Design the inner half of a walking toy's left leg. Datum: the hip axis, and the leg's seam plane 23 mm from the toy's middle.
- Hip: a 4 mm steel rod. The gearbox boss ends 7.5 mm inward of the seam.
- Drive: a 4 mm crank pin circles with 3 mm radius about a point 22 mm above the hip and must rock the leg by 7.8°. The crank's face is 3.3 mm from the seam.
- Lugs on the gearbox, 12.5 to 18 mm above the hip, are there to stop the leg at 8.2°.
- Ankle: a 2 mm pin 125 mm below the hip, reaching 5 mm from the seam. A lug up to 3.7 mm thick stands between the leg's halves.
- A link 3.6 mm wide and 2.8 mm thick runs on the seam, 12 mm behind both axes.
- The outer half has bosses with 2.2 mm pilot holes, for 2.6 x 8 mm tapping screws with 4.9 mm heads, 37 and 100 mm below the hip, 2 mm ahead, and three 2.1 mm sockets 15, 72 and 111 mm below the hip, 11, 12 and 13 mm ahead.
- The other leg passes on the far side of the middle plane.
- Load: 37 N from the crank pin when the feet are held in mid-swing, and more near its ends.
- 60,000 a year.

Everything that moves in this leg lies on or near the seam, so a half shell that opens there can be moulded in ABS in a plain two-plate tool, with 1.5 mm walls.

The top is a 3 mm tab, which leaves 0.3 mm to the crank. Its upright slot is 4.2 mm wide and 10.6 mm long. The pin needs 10 mm of that, since it moves 3 mm up and down along the leg. The 37 N is shared with the outer half: over 6 mm of tab that is 6.2 N per millimetre. The 4 mm pin touches the slot's flat flank only along a line, and presses there with a peak of about 50 MPa. ABS begins to yield under such a line at about 70 MPa, so the flank holds in mid-swing; near the ends of the swing, where the load passes 74 N, the pin may dent it. Such a dent stays too shallow to matter: at 0.02 mm deep it is 0.57 mm wide, and over 6 mm of tab it bears 240 N at 70 MPa, while the pin has 0.2 mm of play in the slot anyway.

An 8 mm hub reaches 7.4 mm inward and steadies the leg on its rod. Two ribs, 2.3 mm thick, brace tab and hub against splaying, and their flanks meet the gearbox's lugs.

Below, a tongue between 2 and 5 mm from the seam carries the ankle pin. The shin is 21.8 mm deep and stays 1.2 mm short of the middle plane. Screw heads sit in wells on this hidden side, and three 1.8 mm pegs locate the outer half.

The model, in CadQuery:

```python
"""Left leg inner. The origin lies on the seam, 150 mm below the hip axis; X points forward, Y up, and Z from the seam toward the toy's middle."""

import math
import cadquery as cq

WALL = 1.5
DRAFT = 1.5  # outer walls, degrees
FINE_DRAFT = 0.6  # ribs, bosses and bores
END_DRAFT = 1.0  # floors and lids
PLAY = 0.2  # on the diameter of moulded pivots
SHAFT_PLAY = 0.12
LEAD_IN = 0.3
HIP_Z = 150
ANKLE_Z = 25
LINK_Y = -12  # levelling link, behind the leg's pivots
CRANK_Z, THROW = 172, 3  # the hips rock by asin(3 / 22)
CLEAR_D = 2.8
WELL_D = 5.7
WELL_WALL = 1.1
PEG_D, PEG_L, PEG_POST = 1.8, 2.6, 3.2
# height up the leg, rear, front, depth from the seam, fullness
LEG = [(32.7, -20.5, 21, 21.5, 3.9), (44, -22.3, 22, 21.8, 3.8), (57, -24.5, 22.5, 21.8, 3.7), (68, -25.3, 22.5, 21.7, 3.5),
       (77, -24, 22, 20.6, 3.3), (88, -19.5, 20.5, 17, 3.2), (95, -17.5, 19.5, 15, 3.2), (102, -18, 19.5, 15.2, 3.2),
       (116, -19, 20, 16.2, 3.2), (128, -17.8, 19.5, 16, 3.2), (138, -16.4, 18, 15, 3.2), (143.3, -16, 16.5, 12.4, 3.2)]
KNEE_Z, KNEE_D, KNEE_IN = 93.4, 9.6, 18.8
THIGH_RING_Z = 125
LEG_SCREWS, LEG_PEGS = [(2, 113), (2, 50)], [(11, 135), (12, 78), (13, 39)]
TAB_T, TAB_RIB_Y, TAB_RIB_T, CRANK_PIN_D = 3, 4.65, 2.3, 4
HIP_HUB_D, HIP_HUB_IN = 8, 7.4  # the hub's diameter, and its end from the leg's seam
HIP_STOP_SPAN = (12.5, 18)
TONGUE_DEPTH, TONGUE_R = (2, 5), 4.2
LINK_T = 2.8
PIN_D = 2
HIP_ROD_D = 4


def tan(degrees):
    return math.tan(math.radians(degrees))


def around(x, y, wide, high):
    x0, x1, y0, y1 = x - wide / 2, x + wide / 2, y - high / 2, y + high / 2
    return [(x0, y0), (x1, y0), (x1, y1), (x0, y1)]


def running(steps):
    """The distance covered before the first step and after each one."""
    run = [0]
    for step in steps:
        run.append(run[-1] + step)
    return run


def last_before(values, s):
    """The index of the last of the rising values that is not above s."""
    return sum(1 for v in values if v <= s) - 1


def outline(points, radius=0.0, inset=0.0, z=0.0):
    """A polygon with round corners (a third number is a corner's own radius), moved in by inset."""
    corners, wire = [cq.Vector(p[0], p[1], z) for p in points], []
    sense = math.copysign(1, sum(a.cross(b).z for a, b in zip(corners, corners[1:] + corners[:1])))
    for k, corner in enumerate(corners):
        come = (corner - corners[k - 1]).normalized()
        go = (corners[(k + 1) % len(corners)] - corner).normalized()
        turn = math.atan2(come.cross(go).z, come.dot(go))
        corner = corner + cq.Vector(0, 0, sense).cross(come + go) * (inset / (1 + come.dot(go)))
        r = points[k][2] if len(points[k]) > 2 else radius
        r = r and max(r - inset * sense * math.copysign(1, turn), 0.3)
        reach = r * math.tan(abs(turn) / 2)
        crown = corner + (go - come).normalized() * (r / math.cos(turn / 2) - r) if r else None
        wire.append((corner - come * reach, crown, corner + go * reach))
    edges = []
    for (start, crown, end), following in zip(wire, wire[1:] + wire[:1]):
        if crown is not None:
            edges.append(cq.Edge.makeThreePointArc(start, crown, end))
        if (following[0] - end).Length > 1e-6:
            edges.append(cq.Edge.makeLine(end, following[0]))
    return cq.Wire.assembleEdges(edges)


def prism(points, z0, z1, radius=0.0, taper=DRAFT):
    """The outline at z0, drawn to z1 and narrowing on the way by taper (negative: widening)."""
    ends = [outline(points, radius, 0, z0), outline(points, radius, (z1 - z0) * tan(taper), z1)]
    return cq.Workplane(obj=cq.Solid.makeLoft(ends, True))


def post(at, z0, z1, d, flare=FINE_DRAFT):
    """A round pin or bore along Z: d across at z0, and widening toward z1 by flare."""
    base, way, high = cq.Vector(at[0], at[1], z0), cq.Vector(0, 0, math.copysign(1, z1 - z0)), abs(z1 - z0)
    if flare:
        return cq.Workplane(obj=cq.Solid.makeCone(d / 2, d / 2 + high * tan(flare), high, base, way))
    return cq.Workplane(obj=cq.Solid.makeCylinder(d / 2, high, base, way))


def turned(profile, at):
    """A solid of revolution about Z; the profile is (radius, distance along the axis)."""
    return cq.Workplane("XZ", origin=(at[0], at[1], 0)).polyline(profile).close().revolve(360, (0, 0), (0, 1))


def bearing(at, start, end, d):
    """A bore from start up to end that bears on its last 2.8 and has draft on the rest, with a lead-in at each end."""
    r, land = d / 2, end - 2.8
    wide = r + (land - start) * tan(FINE_DRAFT)
    return turned([(0, start), (wide + LEAD_IN, start), (wide, start + LEAD_IN), (r, max(land, start + 1)),
                   (r, end - LEAD_IN), (r + LEAD_IN, end), (0, end)], at)


def crosswise(points, x0, x1):
    """A prism along X, from an outline in Y and Z."""
    return cq.Workplane("YZ").workplane(offset=x0).polyline(points).close().extrude(x1 - x0)


def row_at(rows, y):
    """The row at y, on curves that pass through the given rows and never overshoot them."""
    k = min(max(last_before([r[0] for r in rows], y), 0), len(rows) - 2)

    def rate(i, c):
        return (rows[i + 1][c] - rows[i][c]) / (rows[i + 1][0] - rows[i][0])

    def slope(i, c):
        p, q = rate(max(i - 1, 0), c), rate(min(i, len(rows) - 2), c)
        return 2 * p * q / (p + q) if p * q > 0 else 0

    h = rows[k + 1][0] - rows[k][0]
    t = min(max((y - rows[k][0]) / h, 0), 1)
    return [(1 + 2 * t) * (1 - t) ** 2 * rows[k][c] + t * (1 - t) ** 2 * h * slope(k, c) + t * t * (3 - 2 * t) * rows[k + 1][c] + t * t * (t - 1) * h * slope(k + 1, c)
            for c in range(1, len(rows[0]))]


def arch(y, x0, x1, high, fullness, lean, skirt):
    """A section across Y: a superellipse over x0 to x1 that leans in by the draft and reaches skirt under the parting."""
    middle, half, rise = (x0 + x1) / 2, (x1 - x0) / 2 + skirt * tan(DRAFT), high + skirt
    slant = min(rise * tan(DRAFT), 0.6 * half)
    ups = [(abs(math.sin(k * math.pi / 200)) ** (2 / fullness) if 0 < k < 200 else 0, math.cos(k * math.pi / 200)) for k in range(201)]
    fine = [(middle + (half - slant * up) * math.copysign(abs(c) ** (2 / fullness), c), rise * up - skirt) for up, c in ups]
    run = running(math.dist(a, b) for a, b in zip(fine, fine[1:]))
    picked = [fine[0]]
    for k in range(1, 12):
        s = run[-1] * k / 12
        i = last_before(run, s)
        picked.append([u + (v - u) * (s - run[i]) / (run[i + 1] - run[i]) for u, v in zip(fine[i], fine[i + 1])])
    picked.append(fine[-1])
    points = [cq.Vector(x, y + lean * z, z) for x, z in picked]
    ways = [cq.Vector(-slant, way * rise * lean, way * rise).normalized() * (run[-1] / 12) for way in (1, -1)]
    curve = cq.Edge.makeSpline(points, tangents=ways, parameters=[float(k) for k in range(13)], scale=False)
    return cq.Wire.assembleEdges([curve, cq.Edge.makeLine(points[-1], points[0])])


def hull(rows, inset=0.0):
    """A smooth half body along Y through rows (y, x0, x1, height, fullness), with drafted ends. inset gives the room inside, a negative one a raised skin."""
    start, end, table = rows[0][0] + inset, rows[-1][0] - inset, []
    pick = min if inset > 0 else max
    for k in range(121):
        y = start + (end - start) * k / 120
        near = [(row_at(rows, y + inset * j / 6), inset * math.sqrt(1 - (j / 6) ** 2)) for j in (range(-6, 7) if inset else [0])]
        x0, x1, high = [way * pick(way * row[c] - less for row, less in near) for c, way in enumerate((-1, 1, 1))]
        if min(x1 - x0, 2 * high) > 2.4:
            table.append((y, x0, x1, high, row_at(rows, y)[3]))
    run = running(math.hypot(b[0] - a[0], max(abs(v - u) for u, v in zip(a[1:4], b[1:4]))) for a, b in zip(table, table[1:]))
    count, sections = 2 * len(rows), []
    for k in range(count):
        s = run[-1] * k / (count - 1)
        i = min(last_before(run, s), len(run) - 2)
        row = [u + (v - u) * (s - run[i]) / (run[i + 1] - run[i]) for u, v in zip(table[i], table[i + 1])]
        sections.append(arch(*row, tan(END_DRAFT) * (1 - 2 * (row[0] - start) / (end - start)), 0.7 + inset / 5))
    return cq.Workplane(obj=cq.Solid.makeLoft(sections))


def relief(rows, high, points, radius=0.0, foot=-0.2):
    """A raised panel that follows the body's surface."""
    return hull(rows, -high).intersect(prism(points, foot, max(r[3] for r in rows) + high + 1, radius, FINE_DRAFT))


def knee(inset=0.0):
    return cq.Workplane(obj=cq.Solid.makeCone(KNEE_D / 2 + 0.5 - inset, KNEE_D / 2 - 0.3 - inset, KNEE_IN - 8,
                                              cq.Vector(0, KNEE_Z, 8 - inset), cq.Vector(0, 0, 1)))


def flap_room():
    """Between the ankle's tongue and the flap that hangs beside it; it widens downward."""
    top = LEG[0][0] + 2.5
    return crosswise([(top, TONGUE_DEPTH[1]), (top, 17), (0, 17 + top * tan(END_DRAFT)), (0, TONGUE_DEPTH[1] - top * tan(END_DRAFT))], -8, 10)


top, hub, stop = LEG[-1][0], HIP_HUB_IN, HIP_Z + HIP_STOP_SPAN[1]
tab = [(-6, top - 1.2), (11, top - 1.2), (6, HIP_Z, 8), (6, CRANK_Z - 1, 8), (5, CRANK_Z + 7.6, 3), (-5, CRANK_Z + 7.6, 3), (-6, CRANK_Z - 1, 8)]
rib_side = crosswise([(top - 3, 0), (top - 3, hub - 0.2), (stop, hub - 0.2), (stop + 0.2, 0)], -7, 7)
tongue = [(-7, LEG[0][0] + 1), (-TONGUE_R + 0.6, ANKLE_Z - TONGUE_R, 3.6), (TONGUE_R - 0.6, ANKLE_Z - TONGUE_R, 3.6), (7, LEG[0][0] + 1)]

# the room inside, around the screws' tubes, the pegs' posts and two ribs
cavity = hull(LEG, WALL).union(knee(WALL))
for at in LEG_SCREWS:
    cavity = cavity.cut(post(at, 0, 40, WELL_D + 2 * WELL_WALL, END_DRAFT))
for at in LEG_PEGS:
    cavity = cavity.cut(post(at, 0, 40, PEG_POST))
for way in (1, -1):
    cavity = cavity.cut(prism(around(way * TAB_RIB_Y, top - 7.5, 1.1, 15), 0, 40, taper=-FINE_DRAFT))

shell = hull(LEG).union(knee().faces(">Z").edges().fillet(1.2))
shell = shell.union(prism([(-17, 110.4), (-21.6, 109.2), (-22.4, 96), (-20.2, 95), (-22.6, 88.4), (-17, 87)], -0.7, 1.7))  # fin behind the knee
shell = shell.union(hull(LEG, -0.6).intersect(crosswise([(58, -0.3), (58, 3), (74, 4.8), (74, -0.3)], -30, -15)))  # calf plate
ring = cq.Workplane("XY", origin=(-5, THIGH_RING_Z, -0.3)).rect(50, 1.6).extrude(20.3, taper=FINE_DRAFT / 2)
shell = shell.union(hull(LEG, -1).intersect(ring))  # thigh ring
shell = shell.union(relief(LEG, 1.6, [(12, 86), (26, 83), (26, 104), (14, 101)], 2))  # knee cap
for way in (1, -1):  # against splaying; they meet the hip's stops
    tab_rib = cq.Workplane("XY", origin=(way * TAB_RIB_Y, top + 14, 1)).rect(TAB_RIB_T, 30).extrude(hub, taper=FINE_DRAFT)
    shell = shell.union(tab_rib.intersect(rib_side))
shell = shell.union(post((0, HIP_Z), hub, 1, HIP_HUB_D, END_DRAFT))
shell = shell.union(prism(tab, -0.7, TAB_T))  # hip tab
shell = shell.union(prism(tongue, 0.5, TONGUE_DEPTH[1], taper=FINE_DRAFT).cut(flap_room()))  # ankle tongue
shell = shell.intersect(cq.Workplane("XY").box(200, 500, 100, centered=(True, True, False)))
shell = shell.cut(cavity)

# slot for the levelling link, and the gap between the ankle's tongues
shell = shell.cut(cq.Workplane("XY", origin=(LINK_Y, top - 1, -1)).rect(5, 4).extrude(LINK_T / 2 + 1.3))
shell = shell.cut(cq.Workplane("XY", origin=(LINK_Y - 2.6, ANKLE_Z - 6, -1))
                  .box(10.6 - LINK_Y, LEG[0][0] + 9 - ANKLE_Z, TONGUE_DEPTH[0] + 1, centered=False))

# crank slot, hip bearing and ankle pin
shell = shell.cut(cq.Workplane("XY", origin=(0, CRANK_Z, -1)).rect(CRANK_PIN_D + PLAY, 2 * THROW + CRANK_PIN_D + 0.6)
                  .extrude(TAB_T + 2).edges("|Z").fillet(CRANK_PIN_D / 2))
shell = shell.cut(bearing((0, HIP_Z), 0, hub, HIP_ROD_D + SHAFT_PLAY))
shell = shell.cut(post((0, ANKLE_Z), 0, 6, PIN_D + SHAFT_PLAY, 0))

# the way of each screw's head down to its seat, and its clearance hole
for at in LEG_SCREWS:
    shell = shell.cut(post(at, WALL, 45, WELL_D, END_DRAFT)).cut(post(at, -1, 2, CLEAR_D, 0))
for at in LEG_PEGS:
    shell = shell.union(turned([(0, -PEG_L), (PEG_D / 2 - 0.3, -PEG_L), (PEG_D / 2, 0.5 - PEG_L), (PEG_D / 2, 0.5), (0, 0.5)], at))

result = shell
```
